A screen on a driverless truck sits in a recess, and this piece lines the recess at the top and both sides. The front sheet's opening is 644 mm wide and 365 mm high above the deck, with 3 mm upper corners. From that sheet's back to the rear cover there are 76 mm. A screen tray 644 mm wide is welded between the sides. Outside the recess, 33 mm further out at each side, a marker lamp is mounted; its lead must pass through into the recess in a grommet for a 12 mm hole in 2 mm sheet, 318 mm above the deck and 20 mm behind the front sheet. The lining is seen from the front and carries only the tray. One goes in each of 300 trucks a year.

Top and sides make one U, so a single strip with two bends lines the recess without a seam in its visible corners. I cut it by laser from DC01, which bends cleanly to a small radius, in 2 mm as the grommets ask.

The strip is 76 mm wide and fills the depth from front sheet to rear cover. Its inner faces are 644 mm apart, flush with the edge of the opening, and the metal lies outside them; the tray then fits between the sides, and the front sheet hides the strip's edge. The bends have an inner radius of 3 mm, the same as the opening's corners, so the two run together for welding.

A 12 mm hole in each side takes a lamp's grommet. Both are cut in the flat, well away from the bends.

CAD program (FreeCAD, mm):

```python
"""Arch liner, drawn in its place on the truck: x runs across from the middle, y back from the nose of the truck's skirt, z up from the floor.
The deck's top lies at z = 868, the front sheet's back at y = 174."""

import FreeCAD as App
import Part
from FreeCAD import Vector

RIGHT = Vector(1, 0, 0)
DECK_Z = 862
DECK_T = 6
DECK_TOP = DECK_Z + DECK_T
ARCH_HALF = 355
ARCH_INNER = 322
ARCH_BROW = 1233
ARCH_T = 2
ARCH_FRONT = 172
ARCH_BACK = 250
LAMP_Y = 194
LAMP_Z = 1186


def arch_block(half, top, radius):
    """A block from the deck's top up to the given height, with its two upper corners rounded."""
    front = ARCH_FRONT + ARCH_T
    block = Part.makeBox(2 * half, ARCH_BACK - front, top - DECK_TOP, Vector(-half, front, DECK_TOP))
    corners = [e for e in block.Edges
               if abs(e.CenterOfMass.z - top) < 0.01 and abs(abs(e.CenterOfMass.x) - half) < 0.01]
    return block.makeFillet(radius, corners)


bend = 3
hole = 12

outer = arch_block(ARCH_INNER + ARCH_T, ARCH_BROW + ARCH_T, bend + ARCH_T)
inner = arch_block(ARCH_INNER, ARCH_BROW, bend)
strip = outer.cut(inner)
strip = strip.cut(Part.makeCylinder(hole / 2, 2 * ARCH_HALF, Vector(-ARCH_HALF, LAMP_Y, LAMP_Z), RIGHT))

result = strip
Part.show(result)
```
